Needed: eight flanges a year, one design for both ends of four steel shafts. Each shaft swings a track arm of a stair-climbing chair. One end takes torque from a reducer, the other gives it to the arm's side plate.

Datum: the mounting face on the shaft's axis.

- Shaft: pressed hexagon, 30.03 mm across flats, its corners turned to 34 mm, engaged over at least 19 mm, of which an end chamfer takes 2.5 mm. At the arm it ends 14.5 mm outside the face, and a cap must clamp the flange, not the shaft.
- Both mates: 50 mm centring bore, at least 6 mm deep; eight M6 threads on an 84 mm circle, the first at 22.5°.
- Reducer: two 8 mm diamond pins on that circle, at 0° and 180°, their round shanks pressed into the flange and their heads sliding into the reducer.
- Side plate, 8 mm thick: four 8 mm pins, at 0°, 90°, 180° and 270°.
- At the reducer, an encoder ring of 104.1 mm bore sits on the rim.
- Peak torque 612 N m, both ways.
- A fixed bar starts 19 mm outside the face.

The hexagon decides the material. With the shaft's corners turned to 34 mm, each flat bears out to 7.97 mm from its middle, and over 16.5 mm of length without the chamfer. At 612 N m the flats see up to 612,000 / (6 × 16.5 × 7.97² / 3) = 292 MPa, past the 276 MPa yield of 6061, so I take 7075-T6, which yields at about 500 MPa. The flange is turned from a sawn slug, drilled on the mill and broached.

A 5 mm pilot centres it in either mate. The boss rises 15 mm from the face, 0.5 mm past the hexagon's outer end, so the cap bears on the flange. With the pilot, the broached hole is 20 mm long.

The disc is 104 mm across, for the encoder ring, and 8 mm thick. With only two pins, each takes 612 / (2 × 0.042) = 7.3 kN, or 114 MPa on its 8 × 8 mm seat. All four pin holes are in every flange, so one design serves both ends. They are reamed 0.02 mm under size for a press fit. At the arm this is done through flange and side plate together, screwed up, and the two stay a pair. Eight 6.6 mm clearance holes leave the torque to the pins.

The part in FreeCAD (millimetres):

```python
"""Hub flange."""

import math

import FreeCAD as App
import Part
from FreeCAD import Vector


def sin(degrees):
    return math.sin(math.radians(degrees))


def cos(degrees):
    return math.cos(math.radians(degrees))


def polar(radius, degrees, z=0):
    return Vector(radius * cos(degrees), radius * sin(degrees), z)


def bolt_circle(diameter, count, first=0, z=0):
    return [polar(diameter / 2, first + 360 * k / count, z) for k in range(count)]


CLEAR = {3: 3.4, 4: 4.5, 5: 5.5, 6: 6.6, 8: 9, 12: 13}
LEAD_IN = 0.5
SLIP = 0.04
PRESS = 0.02
HEX_AF = 30
FLANGE_D, FLANGE_T, FLANGE_BOSS_D, FLANGE_BOSS_H, PILOT_D, PILOT_H = 104, 8, 52, 7, 50, 5
FLANGE_BOLTS, FLANGE_DOWELS = bolt_circle(84, 8, 22.5), bolt_circle(84, 4)  # the dowels carry the torque


def profile(corners):
    """A turned section in the XZ plane, from corners (diameter, z) or (diameter, z, chamfer)."""
    points = [Vector(corner[0] / 2, 0, corner[1]) for corner in corners]
    out = []
    for k, (point, corner) in enumerate(zip(points, corners)):
        neighbours = (points[k - 1], points[(k + 1) % len(points)])
        out += [point + (other - point).normalize() * corner[2] for other in neighbours] if len(corner) > 2 else [point]
    return out


FLANGE = profile([
    (0, -PILOT_H), (PILOT_D - SLIP, -PILOT_H, LEAD_IN), (PILOT_D - SLIP, 0), (FLANGE_D, 0, LEAD_IN), (FLANGE_D, FLANGE_T, 1), (FLANGE_BOSS_D + 8, FLANGE_T),
    (FLANGE_BOSS_D, FLANGE_T + 4), (FLANGE_BOSS_D, FLANGE_T + FLANGE_BOSS_H, 1), (0, FLANGE_T + FLANGE_BOSS_H)])

body = Part.Face(Part.makePolygon(FLANGE + FLANGE[:1])).revolve(Vector(0, 0, 0), Vector(0, 0, 1), 360)

height = FLANGE_T + FLANGE_BOSS_H
corners = bolt_circle(HEX_AF / cos(30), 6, z=-height)
tools = [Part.Face(Part.makePolygon(corners + corners[:1])).extrude(Vector(0, 0, 2 * height))]

tools += [Part.makeCylinder(CLEAR[6] / 2, FLANGE_T, point) for point in FLANGE_BOLTS]
tools += [Part.makeCylinder((8 - PRESS) / 2, FLANGE_T, point) for point in FLANGE_DOWELS]  # reamed

result = body.cut(tools)
Part.show(result)
```
